Design the housing that lifts a servo motor's power receptacle off its rear bracket and gives the leads room to bend. Datum: the bracket's seat, directly under the receptacle's centre; y runs to the rear.

Below: the seat spans x ±42 and y −4.5 to 24.5. It has tapped M5 holes at x ±36, y 0.5 and 20, and a lead window 26 × 17 centred at y 10. A gasket 38 × 25 × 1 lies over the window and must be squeezed to 0.8. The leads pass through its slot, 14.4 × 3.6, which holds them off the metal edges. Before y −4.5 the motor's frame lies 1 mm below the seat.

Above: a receptacle with a 41.3 square flange on a 1 mm gasket squeezed to 0.8, four M3 screws on a 31.75 square, a 31 mm body and solder cups 11 deep under its flange. Its seat may be up to 40 over the bracket.

Four leads of 3.4 mm pass through. Coolant spray outside; the load is a plug and its cable. 10,000 a year.

The receptacle is wider than the bracket is long, so the body overhangs the frame while its two feet stay on the seat. It is a hollow box with ports above and below, which suits pressure die casting in A380. Sole and top are milled.

The top lies at 31 mm. The solder cups then end about 21 mm over the sole, and the leads can bend below them.

The room inside is a cross, 36 mm over its arms, which leaves a post in each corner for an M3 thread. The side walls are about 3.6 mm thick at the top. Each post is cored from below, 4.8 mm wide and 16.5 mm up, so that its lower half is no thick lump of metal that shrinks. The upper 14.5 mm stay solid round the thread, about 9 mm thick, and may hold pores.

A 20 × 13 mm port in the 4 mm floor lets the leads in. Round it a recess 0.8 mm deep takes the gasket. The feet meet the bracket metal to metal, and the squeeze is always a fifth. The feet are 7.5 mm thick.

The part in CadQuery (millimetres):

```python
"""Riser."""

import math
import cadquery as cq

STOCK = 0.5  # left on pressure die castings where they are machined
PITCH = {2.5: 0.45, 3: 0.5, 4: 0.7, 5: 0.8, 8: 1.25}  # ISO 261 coarse threads
CLEAR = {2.5: 2.9, 3: 3.4, 4: 4.5, 5: 5.5, 8: 9}  # ISO 273 medium holes
REAR_L = 29
WINDOW_Z = 132.5
RISER_Z, RISER_W, RISER_L, RISER_H, RISER_DRAFT, RISER_BOW, RISER_R = 122.5, 46, 47, 31, 2.5, 1.2, 3.5
FOOT_HALF, FOOT_T, FOOT_BLEND = 41, 7.5, 5
FOOT_SCREW = 5
FOOT_SCREW_X = 36
FOOT_SCREW_Z = (123, 142.5)
RISER_ROOM, RISER_ARM, RISER_FLOOR, RISER_PORT = 36, 25.5, 4, (20, 13)
POST_CORE_AT, POST_CORE_D, POST_CORE_H = (17.6, 18.2), 4.8, 17
GASKET_GAP = 0.8
GASKET_W = 38
GASKET_L = 25
POWER_HOLES = 31.75
POWER_SCREW = 3
POWER_THREAD = 8


def corners(x, y):
    return [(x, y), (-x, y), (-x, -y), (x, -y)]


def lean(height, angle):
    return height * math.tan(math.radians(angle))


FOOT_HOLES = [(side * FOOT_SCREW_X, z) for side in (-1, 1) for z in FOOT_SCREW_Z]
POWER_SCREWS = corners(POWER_HOLES / 2, POWER_HOLES / 2)


def rounded(width, height, radius):
    return cq.Sketch().rect(width, height).vertices().fillet(radius).reset()


def drill_depth(d, thread):
    """Depth of the tap drill's full diameter under a thread of that length."""
    return thread + 2 * PITCH[d]


def tap_drill(d):
    return round(d - PITCH[d], 1 if d > 3 else 2)


def tapped(d, thread):
    """A blind tapped hole down from z = 0, with the drill's point."""
    r, depth = tap_drill(d) / 2, drill_depth(d, thread)
    return (
        cq.Workplane("XZ")
        .polyline([(0, 0), (d / 2, 0), (d / 2, -thread), (r, -thread), (r, -depth), (0, -depth - lean(r, 20))])
        .close()
        .revolve(360, (0, 0, 0), (0, 1, 0))
    )


RISER_FOOT_HOLES = [(x, z - RISER_Z) for x, z in FOOT_HOLES]
RISER_PORT_Y = WINDOW_Z - RISER_Z


def riser_casting():
    """The riser as it leaves the die; z = 0 is its sole, y runs to the motor's rear."""
    w, l, top = RISER_W / 2, RISER_L / 2, RISER_H + STOCK
    shoulder_x = w - lean(FOOT_T + FOOT_BLEND, RISER_DRAFT) - 0.3 + RISER_W / 2
    shoulders = (
        cq.Workplane("XY", origin=(0, 0, FOOT_T))
        .pushPoints([(shoulder_x, 0), (-shoulder_x, 0)])
        .box(RISER_W, 2 * RISER_L, RISER_H, centered=(True, True, False))
        .edges("|Y")
        .fillet(FOOT_BLEND)
    )
    feet = (
        cq.Workplane("XY", origin=(0, RISER_PORT_Y, -STOCK))
        .placeSketch(rounded(2 * FOOT_HALF, REAR_L, 1.5))
        .extrude(2 * FOOT_T, taper=RISER_DRAFT)
        .cut(shoulders)
    )
    plan = (
        cq.Sketch()
        .segment((w, -l), (w, l))
        .segment((w, l), (-w, l))
        .segment((-w, l), (-w, -l))
        .arc((-w, -l), (0, -l - RISER_BOW), (w, -l))
        .assemble()
        .vertices()
        .fillet(RISER_R)
        .reset()
    )
    part = (
        cq.Workplane("XY", origin=(0, 0, -STOCK))
        .placeSketch(plan)
        .extrude(top + STOCK, taper=RISER_DRAFT)
        .union(feet)
    )
    # room for the leads between four screw posts, and its port
    a, b = RISER_ARM / 2, RISER_ROOM / 2
    inner = cq.selectors.BoxSelector((-a - 0.01, -a - 0.01, -1), (a + 0.01, a + 0.01, 1))
    cross = (
        cq.Sketch()
        .polygon([
            (b, -a), (b, a), (a, a), (a, b), (-a, b), (-a, a), (-b, a),
            (-b, -a), (-a, -a), (-a, -b), (a, -b), (a, -a), (b, -a),
        ])
        .vertices(">X or <X or >Y or <Y")
        .fillet(2)
        .reset()
        .vertices(inner)
        .fillet(3)
        .reset()
    )
    room = (
        cq.Workplane("XY", origin=(0, 0, top))
        .placeSketch(cross)
        .extrude(RISER_FLOOR - top, taper=2)
        .faces("<Z")
        .edges()
        .fillet(0.8)
    )
    post_cores = (
        cq.Workplane("XY", origin=(0, 0, -STOCK))
        .pushPoints(corners(*POST_CORE_AT))
        .circle(POST_CORE_D / 2)
        .extrude(POST_CORE_H, taper=2.5)
    )
    port = (
        cq.Workplane("XY", origin=(0, RISER_PORT_Y - 0.5, -STOCK))
        .placeSketch(rounded(*RISER_PORT, 3))
        .extrude(RISER_FLOOR + STOCK, taper=5)
    )
    return part.cut(room).cut(post_cores).cut(port)


def make_riser():
    machined = cq.Workplane("XY").box(4 * FOOT_HALF, 4 * RISER_L, RISER_H, centered=(True, True, False))
    # seat of the gasket
    seat = (
        cq.Workplane("XY", origin=(0, RISER_PORT_Y, 0))
        .placeSketch(rounded(GASKET_W + 0.6, GASKET_L + 0.6, 5.3))
        .extrude(GASKET_GAP)
    )
    foot_holes = (
        cq.Workplane("XY")
        .pushPoints(RISER_FOOT_HOLES)
        .circle(CLEAR[FOOT_SCREW] / 2)
        .extrude(RISER_H)
    )
    part = riser_casting().intersect(machined).cut(seat).cut(foot_holes)
    power_hole = tapped(POWER_SCREW, POWER_THREAD)
    for x, y in POWER_SCREWS:
        part = part.cut(power_hole.translate((x, y, RISER_H)))
    return part


result = make_riser()
```
